- A gantry's bridge runs on two long rails. This part seats the one that guides it sideways.
- Rail: size 25, 23 mm wide, 2,220 mm long, with 37 M6 holes at 60 mm pitch. M6 x 20 screws reach 7 mm below its underside.
- Guide blocks, 84 mm long, clear the rail's underside by 5.5 mm.
- Beam beneath: welded steel tube, 140 mm wide, 9 mm corner radius. The rail's centreline runs 22 mm from the tube's inner face.
- In line with the rail, 10 and 20 mm beyond its ends, lie other welded pads 8 mm high. A cutter must be able to run out over them.
- Side load: 1.4 kN in an emergency stop.
- 30 a year.

Because this rail sets the bridge's direction, it needs a straight edge to lie against, not just screws. The pad is S235 flat bar, 16 mm thick, welded to the beam; its seat and shoulder are milled once the beam has been stress-relieved and straightened. The model shows the pad as milled, 12 mm high at the shoulder. A bar of that height would leave nothing to mill off; from the 16 mm bar, 4 mm comes off above the shoulder and 6 mm above the seat.

- **Seat:** 10 mm thick. That takes the screws' 7 mm and stands 2 mm above the neighbouring pads, so the cutter runs out freely.
- **Shoulder:** 4 mm wide and 2 mm high, on the side away from the tube's inner face. It passes under the guide blocks with 3.5 mm to spare. If one 84 mm block's length of it took all 1.4 kN, the pressure would be 1,400 / (84 x 2) = 8.3 MPa.
- **Inner edge:** only 1 mm beyond the rail. The tube is flat to within 13 mm of the rail's centreline, and the pad uses 12.5 mm.

The 37 threads go right through the pad.

The model, in build123d:

```python
"""X rail pad, as milled from 16 mm bar once it is welded on. y = 0 is the rail's centreline, the tube's inner face lies toward -y, and z = 0 is the tube's top."""

from itertools import product as combinations
from build123d import *

Z = Vector(0, 0, 1)
UNDER = (Align.CENTER, Align.CENTER, Align.MAX)


def both(v, centre=0):
    return (centre - v, centre + v)


def row(count, pitch, centre=0):
    return [centre + (k - (count - 1) / 2) * pitch for k in range(count)]


def grid(xs, ys, zs=0):
    """Every point with one of these x, y and z."""
    return list(combinations(*(v if isinstance(v, (list, tuple)) else [v] for v in (xs, ys, zs))))


GUIDE = {
    25: dict(rail_w=23, rail_h=22, screw=6, head_z=13, high=40, gap=5.5, block_w=48, steel=58, long=84, holes=(35, 35)),
    20: dict(rail_w=20, rail_h=17.5, screw=5, head_z=9, high=30, gap=4.6, block_w=44, steel=50, long=77, holes=(36, 32)),
}
RAIL_PITCH = 60
RAIL_END = 20
X_RAIL_L = 2220
PAD_T = 10
SHOULDER_W = 4
SHOULDER_H = 2
PAD_LAND = 1


def facing(point, out):
    """A place at the point whose z looks out of the face."""
    return Plane(origin=point, z_dir=out).location


def drill(points, out, d, depth):
    with Locations(*[facing(p, out) for p in points]):
        Cylinder(d / 2, depth, align=UNDER, mode=Mode.SUBTRACT)


def slab(xs, ys, thickness, corner=0):
    """A rectangle between two x and two y, raised from z = 0."""
    with BuildSketch() as outline:
        with Locations((sum(xs) / 2, sum(ys) / 2)):
            Rectangle(abs(xs[1] - xs[0]), abs(ys[1] - ys[0]))
        if corner:
            fillet(outline.vertices(), corner)
    extrude(outline.sketch, thickness)


def block(xs, ys, zs, mode=Mode.ADD):
    with Locations((sum(xs) / 2, sum(ys) / 2, sum(zs) / 2)):
        Box(abs(xs[1] - xs[0]), abs(ys[1] - ys[0]), abs(zs[1] - zs[0]), mode=mode)


def rail_holes(length):
    return row(round((length - 2 * RAIL_END) / RAIL_PITCH) + 1, RAIL_PITCH)


size = 25
length = X_RAIL_L
thickness = PAD_T

half = GUIDE[size]["rail_w"] / 2
with BuildPart() as p:
    slab(both(length / 2), (-half - PAD_LAND, half + SHOULDER_W), thickness + SHOULDER_H)
    block(both(length / 2), (-half - PAD_LAND, half), (thickness, thickness + SHOULDER_H), Mode.SUBTRACT)
    drill(grid(rail_holes(length), 0, thickness), Z, GUIDE[size]["screw"], thickness)

result = p.part
```
